Design the top end of a throwaway water column, which plugs into a dock bar with both its ports. We need 1,600 a year for two kinds of column.

Datum: the column's axis at port height. The polypropylene column tube, 90 mm outside with a 4 mm wall, ends 70 mm below. The dock's face is 52 mm behind. Its sockets are 14.5 mm wide and 16 mm deep, with 14 x 2.5 mm O-rings in 18.1 mm grooves, centred 5.7 mm behind the face. The outlet socket lies in line with the axis, the inlet 30 mm to the right as one faces the dock. An M6 post stands midway between them, 24 mm higher, and a hand nut with a 12 mm collar goes on it at the axis.

Inside, the outlet joins either a polypropylene riser, 25 mm outside and 20 mm inside, ending level with the tube, or a filter cartridge that seals on a 25.4 mm stub and overlaps it by 15 mm. Inlet water stays outside these.

The pressure is 4 bar at 5 to 45 °C, and the water must stay pure.

Ports, post lug and dome in one piece would be slow to machine, and 1,600 a year pay for an injection mould. The material is PP, like the tube and riser, so that all can be welded.

A half ball with a 4 mm wall closes the tube. The hoop stress is highest in its short skirt, which draft thins to 3.9 mm: 0.4 x 82 / (2 x 3.9) = 4.2 MPa.

The outlet's neck runs down the middle as a 25.4 mm stub to the level of the rim, where it meets the riser or takes the cartridge. So one cap serves both columns. The inlet opens beside it.

The spigots reach 66 mm back, 14 mm into the sockets. They are plain and formed in one half of the mould, so no seam crosses an O-ring. The lug lands on the dock at 52 mm, which keeps the 45 mm radius of the column 7 mm clear.

Water pushes the cap off with 2 x 156 mm² x 0.4 MPa = 125 N. Two webs, about 2.5 mm thick, carry this to the lug with a mean shear of 0.5 MPa.

The part in OpenSCAD (millimetres):

```openscad
// Column cap.

$fn = 128;
eps = 0.01;

COLUMN_D = 90;
COLUMN_T = 4;
DOME = 60;
SKIRT = 10;
DRAFT = 0.5;
COLUMN_BORE = COLUMN_D - 2 * COLUMN_T;
RIM = DOME + SKIRT;
COLUMN_IN = -30;  // the inlet lies beside the outlet, and the post above, between the two
POST_OFF = 24;
NECKS = [[0, 26, 18.2, RIM], [COLUMN_IN, 18, 10, 45]];  // x, outside, bore and length; their domes begin above the ports
NECK_UP = 4;
STUB_D = 25.4;
SPIGOT_D = 14;
SPIGOT_IN = 14;
SPIGOT_BORE = 6.2;
POST_HOLE = 6.6;
LUG_D = 14;
WEB_T = 3;
STANDS_OFF = 52;

lug = [COLUMN_IN / 2, POST_OFF];
reach = STANDS_OFF + SPIGOT_IN;

function drafted(d, length) = d + 2 * length * tan(DRAFT);

// A round body about z, from its [diameter, z] outline.
module turned(outline) {
    rotate_extrude()
        polygon(concat(
            [[0, outline[0][1]]],
            [for (p = outline) [p[0] / 2, p[1]]],
            [[0, outline[len(outline) - 1][1]]]
        ));
}

// Places children at x and z on the upright plane through the column's axis, pointing back to the dock.
module across(x = 0, z = 0) {
    rotate([90, 0, 0]) translate([x, z, 0]) children();
}

// Half a ball, and under it a cylinder that may widen for its core.
module thimble(d, length, draft = false) {
    steps = $fn / 4;
    rotate_extrude()
        polygon(concat(
            [[0, -length], [drafted(d, draft ? length : 0) / 2, -length]],
            [for (i = [0 : steps]) d / 2 * [cos(90 * i / steps), sin(90 * i / steps)]]
        ));
}

// What the core forms: the dome round the outlet's stub, and the bores of both necks.
module column_cap_room() {
    difference() {
        translate([0, 0, -DOME]) thimble(COLUMN_BORE, SKIRT + eps, true);
        turned([[drafted(STUB_D, -2 * eps), -RIM - 2 * eps], [drafted(STUB_D, RIM), 0]]);
    }
    for (n = NECKS)
        translate([n[0], 0, NECK_UP]) thimble(n[2], n[3] + NECK_UP + eps, true);
}

// A web from the lug to the spigot at x.
module web(x) {
    length = STANDS_OFF - 1;
    hull()
        for (p = [lug, [x, 0]])
            across(p[0], p[1])
                cylinder(h = length, d1 = WEB_T, d2 = drafted(WEB_T, -length));
}

difference() {
    union() {
        translate([0, 0, -DOME]) thimble(COLUMN_D, SKIRT);
        for (n = NECKS) {
            translate([n[0], 0, NECK_UP]) thimble(n[1], n[3] + NECK_UP);
            // plain spigots, formed without a seam in one half of the mould
            across(n[0])
                turned([[drafted(SPIGOT_D, reach - 2), 0], [SPIGOT_D, reach - 2], [SPIGOT_D - 1.4, reach]]);
        }
        across(lug[0], lug[1])
            turned([[drafted(LUG_D, STANDS_OFF), 0], [LUG_D, STANDS_OFF]]);
        for (n = NECKS) web(n[0]);
    }
    column_cap_room();
    across(lug[0], lug[1])
        turned([[drafted(POST_HOLE, -eps), -eps], [drafted(POST_HOLE, STANDS_OFF + eps), STANDS_OFF + eps]]);
    for (n = NECKS)
        across(n[0])
            turned([[SPIGOT_BORE, 0], [drafted(SPIGOT_BORE, reach + eps), reach + eps]]);
}
```
